A roller behind the mower's knives keeps them from scalping the turf. It is an aluminium tube, 60 outside with a 2 mm wall, and turns on a ball bearing at each end. You design what holds the bearing in the tube.

Zero is the tube's end face; inward is negative.
- Bearing: sealed, 12 × 28 × 8, from −8 to 0. Its outer ring turns with the roller and needs a press fit.
- Fixed stub: 12 mm, reaching in to −9. From 0 to +6 it has a 17 mm collar, against which the inner ring rests.
- End plate of the deck: at +6. It stands still.

One end carries up to 275 N when the deck drops on a bump. At 1.4 m/s the roller makes about 450 turns a minute, in wet grass and soil. We need 600 a year, and they are bonded in.

Bonding wants a long cylinder with an even gap, and the bearing wants a true bore on the same axis. Turning gives both. The plug is 6061-T6, light and of the same metal family as the tube.

Its spigot is 55.84 mm across and 16 mm long. In the 56 mm bore that leaves 0.08 mm all round for adhesive. A flange 3 mm thick and as wide as the tube stops it at the right depth and covers the tube's edge. It ends at +3, halfway to the end plate.

The bearing's seat is 27.98 mm, a press fit, because the load always comes up from the ground and the ring turns past it. It is 11 mm deep, so the bearing lies 3 mm behind the flange's face, away from grass that wipes past. A shoulder with a 22 mm bore stops the outer ring, and clears the inner ring and the end of the stub.

CAD program (CadQuery, mm):

```python
"""Roller plug. z runs outward from the roller's middle; the tube's end face, the brief's zero, is at z = 379 (ROLLER_X)."""

import cadquery as cq

SEAT_28 = 13.99
ROLLER_D = 60
ROLLER_WALL = 2
ROLLER_X = 379
PLUG_PROFILE = [(11, ROLLER_X - 16), (ROLLER_D / 2 - ROLLER_WALL - 0.08, ROLLER_X - 16), (ROLLER_D / 2 - ROLLER_WALL - 0.08, ROLLER_X), (ROLLER_D / 2, ROLLER_X),
                (ROLLER_D / 2, ROLLER_X + 3), (SEAT_28, ROLLER_X + 3), (SEAT_28, ROLLER_X - 8), (11, ROLLER_X - 8)]

piece = cq.Workplane("XZ").polyline(PLUG_PROFILE).close().revolve(360, (0, 0), (0, 1))

# End faces: 0.5 on the bores, 1 on the outer rims
piece = piece.faces("<Z or >Z").edges().filter(lambda e: e.radius() < 20).chamfer(0.5)
piece = piece.faces("<Z or >Z").edges().filter(lambda e: e.radius() > 20).chamfer(1)

result = piece
```
